This part carries the electronics of a small self-driving vehicle, behind its seat. It joins two aluminium posts, 40 mm wide and 280 mm apart between centres, whose rear faces are the datum; heights count from the ground. Seventeen units with M3 and M4 feet, laid out as in the wiring plan, fill 412 mm of width between 497 and 1,130 mm high, and their cables come through from the front. At 330 mm, two scanners stand 210 mm behind the datum and 290 mm apart, beside a braking resistor. At 1,242 mm the part holds a plastic deck, a lidar on four M6 screws in a 56 mm square, 73 mm behind the datum, and an antenna mast with a 16 mm stud, 156 mm to the left and 93 mm back. The back wall also carries four M6 posts for the rear cover, two 204 mm apart at 466 mm and two 170 mm apart at 830 mm. Four cable clamps, two on the shelf and two on the back wall, are held by one M4 screw each. Somebody may lean on the lower rear edge, 240 mm back, with 500 N. Five a year.

Shelf, back wall and top can be one sheet with two folds, which saves two long welds and keeps the faces square to each other. I laser cut it from 5052-H32, which folds without cracking, and weld it to the posts.

The person leaning on the shelf sets the thickness. The highest stress is at the lowest cable port, where about 257 mm of width remains: 500 × 238 / (257 × 4.76² / 6) = 123 MPa, against a yield near 190 MPa. Beside the welds the sheet softens to a yield near 90 MPa, and at their lower ends it still carries the whole load. Welds that start right above the lower fold would leave nothing in hand: 500 × 238 / (352 × 4.76² / 6) = 90 MPa. So they must start at 420 mm, above the lowest port, where the wall has its full width and sees about 500 × 238 / (420 × 4.76² / 6) = 75 MPa, even if the posts give no support below. Under that height the wall only rests against the posts. A 3 mm sheet would see about 300 MPa. The 4.76 mm also holds nearly seven turns of M4, so the units screw straight into tapped holes and need no nuts behind.

The back wall is 420 mm wide to take the row of units; shelf and top are 352 mm. Inside bends have an 8 mm radius. Three rounded slots let the cables through, and the shelf's rear corners are rounded by 30 mm.

CAD program (CadQuery, mm):

```python
"""Rack, drawn in its place on the vehicle: X points left from midway between the posts, Y to the rear and Z up from the ground. The posts' rear faces are at Y = 1162."""

import cadquery as cq

SIDES = (1, -1)  # left, right
PLATE = 4.76
CLEAR = {3: 3.4, 4: 4.5, 5: 5.5, 6: 6.6, 8: 9, 10: 11}
FRONT_AXLE_Y = 290
REAR_AXLE_Y = 1240
TUBE = 40
COLUMN_Y = 316
MEMBER_Y = (FRONT_AXLE_Y + COLUMN_Y + TUBE / 2, REAR_AXLE_Y - COLUMN_Y - TUBE / 2)
SHORT_RAIL_L = MEMBER_Y[1] - MEMBER_Y[0] - TUBE
HOOP_Y = MEMBER_Y[1] + SHORT_RAIL_L
REAR_POSTS = [(side * x, z) for side in SIDES for x, z in ((102, 466), (85, 830))]
DECK_Z = 1144
DECK_H = 98
LIDAR_AT = (0, 1235)
ANTENNA_AT = (156, 1255)
RACK_Y = HOOP_Y + TUBE / 2
RACK_W, RACK_END_W, RACK_Z, RACK_RADIUS, RACK_SHELF, RACK_TOP, SHELF_CORNER = 420, 352, 325, 8, 240, 125, 30
RACK_FACE = RACK_Y + PLATE
DRIVER, DRIVERS = (130, 90, 34), [(-140, 542), (0, 542), (140, 542), (-140, 650)]
DISTRIBUTOR, DISTRIBUTOR_AT = (130, 90, 40), (0, 650)
CONVERTER, CONVERTER_AT = (130, 90, 40), (0, 755)
RELAY, RELAY_AT = (110, 80, 50), (-140, 755)
HATCH_DRIVER, HATCH_DRIVER_AT = (110, 80, 30), (140, 755)
COMPUTER, COMPUTER_AT = (220, 140, 66), (0, 1060)
CONTROLLER, CONTROLLER_AT = (130, 80, 44), (0, 920)
MODEM, MODEM_AT = (130, 80, 28), (140, 920)
CONTACTOR_AT, FUSE_AT, BRANCH_FUSES, DIODE_AT = (110, 650), (190, 650), [(170, 835), (196, 835)], (-185, 835)
BOARD = (120, 80, 1.6)
BOARD_AT = (-140, 920)
BOARD_INSET = 5
RACK_PORTS = [(0, 374, 100, 36), (0, 470, 160, 40), (0, 830, 130, 44)]  # x, z, width, height
SHELF_CLAMPS, RACK_CLAMPS = [(x, RACK_FACE + 28) for x in (22, -22)], [(180, 990), (-180, 990)]
REAR_SCANNERS = [(-145, 1372), (145, 1372)]
RESISTOR_Y = 1310


def grid(across, along):
    return [(u * across / 2, v * along / 2) for u in (-1, 1) for v in (-1, 1)]


def front_plane(y):
    """A workplane that faces forward, whose sketch axes are x and z."""
    return cq.Workplane("XZ", origin=(0, y, 0))


LIDAR_BOLTS = [(LIDAR_AT[0] + u, LIDAR_AT[1] + v) for u, v in grid(56, 56)]
DECK_BOLTS = [(x, 1205) for x in (-130, 130)]


def feet(size):
    """The screws of a boxed unit."""
    return grid(size[0] - 12, size[1] - 16)


CONTACTOR_FEET, FUSE_FEET, BRANCH_FEET, SCANNER_FEET, RESISTOR_FEET = [(0, -34), (0, 34)], [(0, -46), (0, 46)], [(0, -28), (0, 28)], [(-15, 0), (15, 0)], [(-85, 0), (85, 0)]
BOARD_FEET = grid(BOARD[0] - 2 * BOARD_INSET, BOARD[1] - 2 * BOARD_INSET)
RACKED = [*((at, feet(DRIVER)) for at in DRIVERS), (CONVERTER_AT, feet(CONVERTER)), (COMPUTER_AT, feet(COMPUTER)), (CONTROLLER_AT, feet(CONTROLLER)),
          (MODEM_AT, feet(MODEM)), (CONTACTOR_AT, CONTACTOR_FEET), (FUSE_AT, FUSE_FEET), *((at, BRANCH_FEET) for at in (*BRANCH_FUSES, DIODE_AT)),
          (DISTRIBUTOR_AT, feet(DISTRIBUTOR)), (RELAY_AT, feet(RELAY)), (HATCH_DRIVER_AT, feet(HATCH_DRIVER))]
UNIT_HOLES = [(x + u, z + v) for (x, z), places in RACKED for u, v in places]
BOARD_HOLES = [(BOARD_AT[0] + u, BOARD_AT[1] + v) for u, v in BOARD_FEET]
SHELF_BOLTS = [(x + u, y + v) for x, y in REAR_SCANNERS for u, v in SCANNER_FEET] + SHELF_CLAMPS + [(u, RESISTOR_Y + v) for u, v in RESISTOR_FEET]
RACK_TOP_Z = DECK_Z + DECK_H
RACK_EDGE = [(RACK_END_W / 2, RACK_Z + 40), (RACK_W / 2, RACK_Z + 80), (RACK_W / 2, RACK_TOP_Z - 52), (RACK_END_W / 2, RACK_TOP_Z - 30)]

# The folded strip
inner, outer = RACK_RADIUS, RACK_RADIUS + PLATE
rack = (
    cq.Workplane("YZ")
    .moveTo(RACK_Y + RACK_SHELF, RACK_Z)
    .lineTo(RACK_Y + outer, RACK_Z)
    .tangentArcPoint((-outer, outer))
    .lineTo(RACK_Y, RACK_TOP_Z - outer)
    .tangentArcPoint((outer, outer))
    .lineTo(RACK_Y + RACK_TOP, RACK_TOP_Z)
    .lineTo(RACK_Y + RACK_TOP, RACK_TOP_Z - PLATE)
    .lineTo(RACK_FACE + inner, RACK_TOP_Z - PLATE)
    .tangentArcPoint((-inner, -inner))
    .lineTo(RACK_FACE, RACK_Z + PLATE + inner)
    .tangentArcPoint((inner, -inner))
    .lineTo(RACK_Y + RACK_SHELF, RACK_Z + PLATE)
    .close()
    .extrude(RACK_W / 2 + 10, both=True)
)

# Its outline from the front, and the shelf's corners
edge = [(RACK_END_W / 2, RACK_Z - 10), *RACK_EDGE, (RACK_END_W / 2, RACK_TOP_Z + 10)]
blank = front_plane(RACK_Y - 5).polyline(edge + [(-x, z) for x, z in edge[::-1]]).close().extrude(-300)
rack = rack.intersect(blank).edges("|Z and >Y").fillet(SHELF_CORNER)

# Ports and holes in the back
for x, z, width, height in RACK_PORTS:
    rack = rack.cut(front_plane(RACK_Y).center(x, z).slot2D(width, height).extrude(-PLATE))
for places, d in ((UNIT_HOLES, 4), (BOARD_HOLES, 3), (REAR_POSTS, CLEAR[6]), (RACK_CLAMPS, 5)):
    rack = rack.cut(front_plane(RACK_Y).pushPoints(places).circle(d / 2).extrude(-PLATE))

# Holes in the shelf and the top
for places, z, d in (
    (SHELF_BOLTS, RACK_Z, 5),
    (LIDAR_BOLTS + DECK_BOLTS, RACK_TOP_Z - PLATE, CLEAR[6]),
    ([LIDAR_AT, ANTENNA_AT], RACK_TOP_Z - PLATE, 17),
):
    rack = rack.cut(cq.Workplane("XY", origin=(0, 0, z)).pushPoints(places).circle(d / 2).extrude(PLATE))

result = rack
```
